Inside the hollow arm of an electric aircraft, a cross wall carries one end of two battery packs and keeps the arm's section in shape; 80 are needed a year. From the arm's centreline and mid-depth, the floor skin lies at -62.5 mm, a hatch frame rests on the wall at +59.5 mm, and the rail on each side opens between lips 103 mm out, from -54 to +54 mm, with its web's inside face 133 mm out between -13 and +28 mm. The packs' ears rest at +10 mm on M5 screws 46 mm to each side, their plugs and leads pass above, within 70 mm of the centreline, and each 10.3 kg pack hangs by two ears at up to 3 g.

The wall is welded to skin, rails and hatch frame, so I choose 6061-T6 plate, laser-cut. It is 10 mm thick, which leaves 2.5 mm beside an M5 thread tapped down into its edge.

A tongue on each side reaches between the rail's lips to its web, 133 mm out, and ties that web to the wall. A notch 152 mm wide drops to the ears' seat at +10 mm and lets plugs and leads pass. The horns left beside it rise to +59.5 mm and carry the hatch frame.

Two windows of 84 x 52 mm save weight. They leave a bar 10 mm deep under each ear. A screw carries 10.3 / 2 x 29.4 = 151 N; over 84 mm with fixed ends, that bends the bar by about 19 MPa at the tapped hole. A 28 mm hole sits near each tongue.

The model, in build123d:

```python
"""Stem rib. Drawn flat: x runs across the arm from its centreline, y up from its mid-depth. The hatch frame lies on its horns, and the packs' ears in its notch."""

from math import cos, radians, sin, tan
from build123d import *

ARM_H = 128
RAIL_W = 32
RAIL_WALL = 2
BAND_TOP, BAND_LOW = 29, -14
STEM_LIP = 103
SKIN_T = 1.5
INSIDE = ARM_H / 2 - SKIN_T
PLATE_T = 10
RIB_SEAT = 10
PLUG_ROOM = (80, 172)
FRAME_T = 6
FRAME_W = 10
GASKET_T = 2
HATCH_SEAT = ARM_H / 2 + 0.75 * GASKET_T
PACK_V = 46
Y = Vector(0, 1, 0)


def both(half):
    """An outline from its half on the + side of the first axis."""
    return [*half, *((-p[0], *p[1:]) for p in reversed(half) if p[0])]


def corner_arcs(points, radii):
    """Start, crown and end of the tangent arc at each corner."""
    points, n, stops = [Vector(p) for p in points], len(points), []
    for k, (p, r) in enumerate(zip(points, radii)):
        a, b = points[k - 1] - p, points[(k + 1) % n] - p
        half = radians(a.get_angle(b)) / 2
        if not r or half > 1.56:
            stops.append((p, None, p))
            continue
        room = min(v.length * (0.49 if radii[j] else 0.97) for v, j in ((a, k - 1), (b, (k + 1) % n)))
        back = min(r / tan(half), room)
        crown = (a.normalized() + b.normalized()).normalized() * back * (1 - sin(half)) / cos(half)
        stops.append((p + a.normalized() * back, p + crown, p + b.normalized() * back))
    return stops


def path(points, radii, close=False):
    """Straights through the points, with a tangent arc at each corner that has a radius."""
    stops, n, edges = corner_arcs(points, radii), len(points), []
    for k, (start, crown, end) in enumerate(stops):
        if crown is not None:
            edges.append(Edge.make_three_point_arc(start, crown, end))
        if close or k < n - 1:
            edges.append(Edge.make_line(end, stops[(k + 1) % n][0]))
    return Wire(edges)


def outline(corners, radius=0):
    """A face in XY through (x, y) or (x, y, corner radius)."""
    if sum(a[0] * b[1] - a[1] * b[0] for a, b in zip(corners, [*corners[1:], corners[0]])) < 0:
        corners = corners[::-1]
    return Face(path([c[:2] for c in corners], [c[2] if len(c) > 2 else radius for c in corners], close=True))


def bores(holes):
    """Cutters for a list of (mouth, way in, diameter, depth)."""
    return [Solid.make_cylinder(d / 2, depth, Plane(Vector(mouth), z_dir=way)) for mouth, way, d, depth in holes]


RIB_TAPS = [((v, RIB_SEAT, PLATE_T / 2), -Y, 5, RIB_SEAT) for v in (-PACK_V, PACK_V)]


def rail_tongue(lip):
    """The end of the rib, which reaches between a rail's lips to its web, here the band."""
    band = lip + RAIL_W - RAIL_WALL
    return [(lip, -INSIDE), (lip, -46), (band, BAND_LOW + 4), (band, BAND_TOP - 4), (lip, 48)]


top, notch = HATCH_SEAT - FRAME_T, PLUG_ROOM[1] / 2 - FRAME_W
with BuildPart() as piece:
    with BuildSketch():
        add(outline(both([*rail_tongue(STEM_LIP), (STEM_LIP, top), (notch, top), (notch, RIB_SEAT, 6)])))
        with Locations(*both([(PACK_V + 2, -26)])):
            RectangleRounded(84, 52, 12, mode=Mode.SUBTRACT)
        with Locations(*both([(STEM_LIP + 4, 12)])):
            Circle(14, mode=Mode.SUBTRACT)
    extrude(amount=PLATE_T)
    add(bores(RIB_TAPS), mode=Mode.SUBTRACT)

result = piece.part
```
